Mains switchgear on the inside of a charging cart's side panel needs an enclosure that staff can open for wiring while the cable glands stay put. From the middle of the gear and the panel's inner face, the gear reaches 129 mm up and down, 53 mm to front and rear and 49 mm inward, live blades included, but beyond 118 mm up or down it keeps within 31 mm to front and rear and 28 mm inward; M5 studs stand on the panel 142 mm above and below, three M16 glands are needed, one downward and two upward near the rear, and an insulating lid of 262 x 126 x 2 mm, with M4 screws at 244 x 100 mm, closes the front. Charger trays begin 76 mm from the panel and the panel's rear flange is 72 mm from the middle, and a partition's flange on the panel ends 67 mm to the front of it; the air is dry, any metal must be earthed, and 3,000 are made a year.

An earthed metal enclosure is safe round live blades, so this is a box of 1.2 mm DC01 steel, folded from one blank. It is small and has many cut-outs, which suits laser cutting.

The box is 264 x 130 mm and 70 mm deep. That leaves 20 mm over the highest blades for wires, and still clears the trays with the lid on. The side toward the panel is open. Two 18 mm feet, folded outward at top and bottom, fit the studs.

The glands sit in the fixed end walls, in 16.3 mm holes 48 mm to the rear of the middle. Opening the lid therefore disturbs no cord. The front has a window of 228 x 106 mm for hands and tools. The frame left round it takes four clinch nuts for the lid's screws.

A 5 mm hole in the upper end wall takes the earth stud.

CAD program (CadQuery, mm):

```python
"""Power box. Fixed walls for the glands, round a window under the lid.

It lies on its windowed face, here called the floor: x points up in the cart,
y to the cart's front, and the panel's inner face is at z = 70.
"""

import cadquery as cq

T = 1.2
M5_HOLE = 5.5
STUD_HOLE = 5
BOX = (264, 130)
BOX_DEEP = 70
BOX_FOOT = 18
BOX_STUD = 142
BOX_WINDOW = (228, 106)
LID_HOLES = (244, 100)
CLINCH_HOLE = 5.4
GLAND_D, GLAND_Y, CORD_GLAND_AT, FAN_GLAND_AT = 16, 48, 18, 50  # along the box's rear edge
GLAND_PLACES = ((-1, CORD_GLAND_AT), (1, CORD_GLAND_AT), (1, FAN_GLAND_AT))  # end wall (-1 lower, 1 upper) and height above the floor, for two cords and the fans' lead
BOX_EARTH_AT = (35, 24)
REACH = 2.5

flat = [side - 4 * T for side in BOX]
x, y = BOX[0] / 2, BOX[1] / 2
foot = x + BOX_FOOT

# Floor and end walls, with the feet turned out at the top
ends = (
    cq.Workplane("XZ")
    .polyline([
        (-foot, BOX_DEEP - T), (-x, BOX_DEEP - T), (-x, 0),
        (x, 0), (x, BOX_DEEP - T), (foot, BOX_DEEP - T),
        (foot, BOX_DEEP), (x - T, BOX_DEEP), (x - T, T),
        (-x + T, T), (-x + T, BOX_DEEP), (-foot, BOX_DEEP),
    ])
    .close()
    .extrude(flat[1] / 2, both=True)
    .edges("|Y and (not <X) and (not >X) and (not <Z) and (not >Z)")
    .fillet(T)
    .edges("|Y and (not <X) and (not >X) and (<Z or >Z)")
    .fillet(2 * T)
)

# Floor and long walls
sides = (
    cq.Workplane("YZ")
    .polyline([
        (-y, 0), (y, 0), (y, BOX_DEEP), (y - T, BOX_DEEP),
        (y - T, T), (-y + T, T), (-y + T, BOX_DEEP), (-y, BOX_DEEP),
    ])
    .close()
    .extrude(flat[0] / 2, both=True)
    .edges("|X and (not <Z) and (not >Z)")
    .fillet(T)
    .edges("|X and <Z")
    .fillet(2 * T)
)

sheet = ends.union(sides)

# Glands and earth stud, in the end walls
for s, deep in GLAND_PLACES:
    gland = (
        cq.Workplane("YZ", origin=(s * x, -GLAND_Y, deep))
        .circle((GLAND_D + 0.3) / 2)
        .extrude(REACH, both=True)
    )
    sheet = sheet.cut(gland)
earth = (
    cq.Workplane("YZ", origin=(x, *BOX_EARTH_AT))
    .circle(STUD_HOLE / 2)
    .extrude(REACH, both=True)
)

# Holes in the feet
studs = (
    cq.Workplane("XY", origin=(0, 0, BOX_DEEP))
    .pushPoints([(-BOX_STUD, 0), (BOX_STUD, 0)])
    .circle(M5_HOLE / 2)
    .extrude(REACH, both=True)
)

# Lid holes and window, in the floor
clinches = (
    cq.Workplane("XY")
    .rarray(*LID_HOLES, 2, 2)
    .circle(CLINCH_HOLE / 2)
    .extrude(REACH, both=True)
)
window = cq.Workplane("XY").rect(*BOX_WINDOW).extrude(REACH, both=True)

result = sheet.cut(earth).cut(studs).cut(clinches).cut(window)
```
